We need 400 cantilever beams a year for a dispensing robot, each carrying a 130 N head and tool up to 592 mm from its left end, with the tool 115 mm before its front face. From left end, mid-height and front face, the column below (85 wide, 100 deep) is centred at 34.5 mm and 50 mm back, with M8 tie bolts at ±25 and ±38.5 mm and 6 mm dowels at ±42 mm fore and aft; two size 12 rails, 620 mm long, sit at ±25.5 mm, 24.5 mm back, and the head's carriage enters with two fins, from 34 to 39 mm above and below centre. A 60 mm motor, 56 mm long, goes in from behind at 31 mm, its face 42 mm back; the belt's idler sits at 616 mm, a home sensor at 72 mm, stop blocks and caps at both ends, and cables enter from the column and leave on top.

A long part with one section and two rails calls for an extrusion. I use 6063-T6 and mill it from four sides and both ends.

The head hangs in front and twists the beam, so a closed box lies behind the rails, 105 mm high and 64 mm deep with 5 mm walls and a 6 mm floor. The box alone has a second moment of about 2.4 million mm⁴. With 130 N at 515 mm from the column's edge it sags 130 x 515³ / (3 x 69,000 x 2.4 million) = 0.04 mm.

The front stays open over 80 mm for rails and carriage. The underside is 12.5 mm thick where the tie bolts screw in.

The motor reaches 98 mm back in a beam 100 mm deep, so its end stands in a window of the rear wall, which a screwed lid must close to restore the box. The rail seats are milled together, and the lower rail bears on a shoulder.

The model, in CadQuery:

```python
"""Beam. x runs to the right, y up and z to the front; the left end is at x = 18, mid-height at y = 0 and the front face at z = 36."""

import math
import cadquery as cq

RIGHT, LEFT, BACK, FRONT, UP, DOWN = (1, 0, 0), (-1, 0, 0), (0, 1, 0), (0, -1, 0), (0, 0, 1), (0, 0, -1)  # named for the beam lying on its back: UP is toward its front face, FRONT toward its underside
BOTH = (-1, 1)
PITCH = {3: 0.5, 4: 0.7, 5: 0.8, 6: 1.0, 8: 1.25}
TAP_DRILL = {3: 2.5, 4: 3.3, 5: 4.2, 6: 5.0, 8: 6.8}
DRILL_POINT = math.tan(math.radians(20))
LEAD = 0.5  # lead-in chamfer of seats, pilots and dowel holes
SKIM = 0.5  # stock on the seats of extrusions
DOWEL_D, DOWEL_L = 6, 16
DOWEL_DEPTH = DOWEL_L / 2 + 1
DOWEL_SLOT_RUN, DOWEL_SLOT_PLAY = 2, 0.03  # the second dowel of each pair stands in a slot, so much longer and wider than itself
FLOOR_T = 6
RIDE = 24.5
SEAT_IN = 19.5
MOTOR_HOLES = 50
MOTOR_PILOT = 36
MOTOR_SCREWS = [(sx * MOTOR_HOLES / 2, sy * MOTOR_HOLES / 2) for sx in BOTH for sy in BOTH]
IDLER_SCREW_Y = 14.5
FLAG_Y = -14.5
SENSOR_HOLES = 8.5
SENSOR_IN = 3
LEAD_HOLE, LEAD_HOLE_D = (22, -12.5), 12  # the sensor's plug passes it
LANE_BUMPER = (12, 36, 8)
RAIL = {12: (8, 25, 13, 27, 20), 15: (10, 40, 16, 32, 25)}  # rail height and pitch; height, width and hole spacing of the block
COLUMN_AT = (52.5, 496)
COLUMN = (85, 100)
TIE_RODS = [(sx * 25, sy * 38.5) for sx in BOTH for sy in BOTH]
COLUMN_DOWELS = [(0, -42), (0, 42)]
BEAM_X = (18, 668)
BEAM_HALF = 52.5
BEAM_FACE = 36
BEAM_BACK = -64
BEAM_WALL = 5
SLOT = (33, 40)
CAP_LAP = 15
CAP_SCREW_Y = 46
STOP_L = CAP_LAP
STOP_SCREW_AT = (-1, 13)
STOPS_X = (BEAM_X[0] + CAP_LAP - STOP_L / 2, BEAM_X[1] - CAP_LAP + STOP_L / 2)
Y_RAIL_Y = 25.5
Y_SEAT_OUT = 34.5
Y_RAIL_L = 620
Y_MOTOR = 49
Y_IDLER = 634
Y_SLED_AT, Y_SLED_NOTCH = -12, (42, 22)  # the middle of the carriage's blocks lies 12 left of the tool, so that the tool's travel begins 5 clear of the column
Y_START = BEAM_X[0] + STOP_L + LANE_BUMPER[0] + Y_SLED_NOTCH[0] - Y_SLED_AT
WINDOW_X = 112
WINDOW_HALF = 31.5
LID_SCREWS = [(x, s * 36.5) for x in (26, 57, 88, 119) for s in BOTH] + [(119, 0)]
BEAM_SOCKET, HARNESS_HOLE = (66, -30), (80.5, -27)
SOCKET_THREAD = (23, 1)


def level(points, z, shift=(0, 0)):
    return [(x + shift[0], y + shift[1], z) for x, y in points]


def rail_holes(size, length, middle=0):
    pitch = RAIL[size][1]
    count = (length - 10) // pitch + (size == 12)
    return [middle + pitch * (k - (count - 1) / 2) for k in range(count)]


def turned(*profile):
    """A round solid about z from its (radius, z) profile."""
    return cq.Workplane("XZ").polyline(profile).close().revolve(360, (0, 0), (0, 1)).val()


def plain(d, depth):
    return cq.Workplane("XY").circle(d / 2).extrude(-depth).val()


def tapped(m, depth):
    """A blind thread, drilled three pitches deeper."""
    r, floor = TAP_DRILL[m] / 2, -depth - 3 * PITCH[m]
    return turned((0, 0), (m / 2, 0), (m / 2, -depth), (r, -depth), (r, floor), (0, floor - r * DRILL_POINT))


def seat(d, depth):
    """A bored seat with its lead-in."""
    return turned((0, 0), (d / 2 + LEAD, 0), (d / 2, -LEAD), (d / 2, -depth), (0, -depth))


def reamed(d, depth):
    """A blind dowel hole with its lead-in."""
    r = d / 2 - 0.05
    return turned((0, 0), (d / 2 + LEAD, 0), (d / 2, -LEAD), (d / 2, -depth), (r, -depth), (r, -depth - 1), (0, -depth - 1 - r * DRILL_POINT))


def sink(body, hole, way, points):
    """Holes at the points of a face that looks along way."""
    holes = [hole.moved(cq.Plane(origin=p, normal=way).location) for p in points]
    return body.cut(cq.Compound.makeCompound(holes))


def mirrored(half):
    """An outline from its right half."""
    return half + [(-u, v) for u, v in reversed(half)]


def run(outline):
    """A section drawn out along the beam."""
    return cq.Workplane("YZ", origin=(BEAM_X[0], 0, 0)).polyline(outline).close().extrude(BEAM_X[1] - BEAM_X[0])


def lane_holes(body, motor, idler, sensor):
    """The holes for motor, idler plate and home sensor."""
    body = sink(body, seat(MOTOR_PILOT + 0.05, FLOOR_T), DOWN, [(motor, 0, -FLOOR_T)])
    body = sink(body, tapped(4, 8.5), DOWN, level(MOTOR_SCREWS, -FLOOR_T, (motor, 0)))
    body = sink(body, plain(4, FLOOR_T), UP, [(idler, s * IDLER_SCREW_Y, 0) for s in BOTH])
    body = sink(body, plain(3, FLOOR_T), UP, [(sensor + s * SENSOR_HOLES, FLAG_Y, 0) for s in BOTH])
    return sink(body, plain(LEAD_HOLE_D, FLOOR_T), UP, level([LEAD_HOLE], 0, (sensor, 0)))


Y_SEAT_Z = RIDE - RAIL[12][2]
Y_SENSOR = Y_START + Y_SLED_AT + SENSOR_IN
Y_RAIL_HOLES = [(x, s * Y_RAIL_Y) for s in BOTH for x in rail_holes(12, Y_RAIL_L, sum(BEAM_X) / 2)]


def extrusion():
    top, inner, rear = Y_SEAT_Z + SKIM, BEAM_HALF - BEAM_WALL, BEAM_BACK + BEAM_WALL
    outside = run(mirrored([(BEAM_HALF, BEAM_BACK), (BEAM_HALF, BEAM_FACE), (SLOT[1], BEAM_FACE), (SLOT[1], 0), (Y_SEAT_OUT, 0), (Y_SEAT_OUT, top + 1.5),
                            (Y_RAIL_Y + 5.5, top + 1.5), (Y_RAIL_Y + 5.5, top), (SEAT_IN, top), (SEAT_IN, 0)]))
    groove = run([(SLOT[1], 9), (inner - 1, 9), (inner - 1, BEAM_FACE - 7), (SLOT[1], BEAM_FACE - 7)])
    room = run([(inner, -FLOOR_T), (-inner, -FLOOR_T), (-inner, rear + 15), (-SLOT[1], rear + 15), (-SLOT[1], rear), (inner, rear)])
    return outside.cut(groove).edges("|X").fillet(0.4).cut(room.edges("|X").fillet(1.5))


def under_beam(points):
    """Points of the column's top, in the beam's coordinates."""
    return [(COLUMN_AT[0] + x, -BEAM_HALF, BEAM_FACE - COLUMN[1] / 2 - y) for x, y in points]


def column_dowels(body):
    """The first dowel places the piece, in a reamed hole; the second only aims it, in a slot that points at the first."""
    first, second = under_beam(COLUMN_DOWELS)
    width = DOWEL_D + DOWEL_SLOT_PLAY
    body = sink(body, reamed(DOWEL_D, DOWEL_DEPTH), FRONT, [first])
    slot = cq.Workplane("XZ", origin=second).slot2D(DOWEL_SLOT_RUN + width, width, 90).extrude(-DOWEL_DEPTH)
    x, y, z = second
    mouth = cq.selectors.BoxSelector((x - 6, y - 0.1, z - 6), (x + 6, y + 0.1, z + 6), boundingbox=True)
    return body.cut(slot).edges(mouth).chamfer(LEAD)


beam = extrusion()

# rail seats; the lower rail bears on its shoulder
beam = beam.cut(
    cq.Workplane("XY", origin=(BEAM_X[0], -Y_RAIL_Y - 6, Y_SEAT_Z))
    .box(BEAM_X[1] - BEAM_X[0], 2 * Y_RAIL_Y + 12.5, RIDE - Y_SEAT_Z, centered=False)
)
beam = lane_holes(beam, Y_MOTOR, Y_IDLER, Y_SENSOR)
beam = sink(beam, tapped(3, 8), UP, level(Y_RAIL_HOLES, Y_SEAT_Z))
beam = sink(beam, plain(5, FLOOR_T), UP, [(x + end * STOP_SCREW_AT[0], s * STOP_SCREW_AT[1], 0) for x, end in zip(STOPS_X, BOTH) for s in BOTH])

# the motor goes in here
beam = beam.cut(
    cq.Workplane("XY", origin=(WINDOW_X / 2, 0, BEAM_BACK))
    .rect(WINDOW_X, 2 * WINDOW_HALF)
    .extrude(BEAM_WALL)
    .edges("|Z")
    .fillet(6.5)
)
beam = sink(beam, plain(4, BEAM_WALL), DOWN, level(LID_SCREWS, BEAM_BACK))
beam = sink(beam, plain(8, BEAM_HALF - SLOT[1]), FRONT, under_beam(TIE_RODS))
beam = column_dowels(beam)
beam = beam.cut(
    cq.Workplane("XZ", origin=(HARNESS_HOLE[0], -BEAM_HALF, HARNESS_HOLE[1]))
    .rect(19, 30)
    .extrude(-BEAM_WALL)
    .edges("|Y")
    .fillet(6.5)
)
beam = sink(beam, plain(SOCKET_THREAD[0] + 0.5, BEAM_WALL), BACK, [(BEAM_SOCKET[0], BEAM_HALF, BEAM_SOCKET[1])])
for x, way in zip(BEAM_X, (LEFT, RIGHT)):
    beam = sink(beam, tapped(4, 9), way, [(x, s * CAP_SCREW_Y, 0) for s in BOTH])

result = beam
```
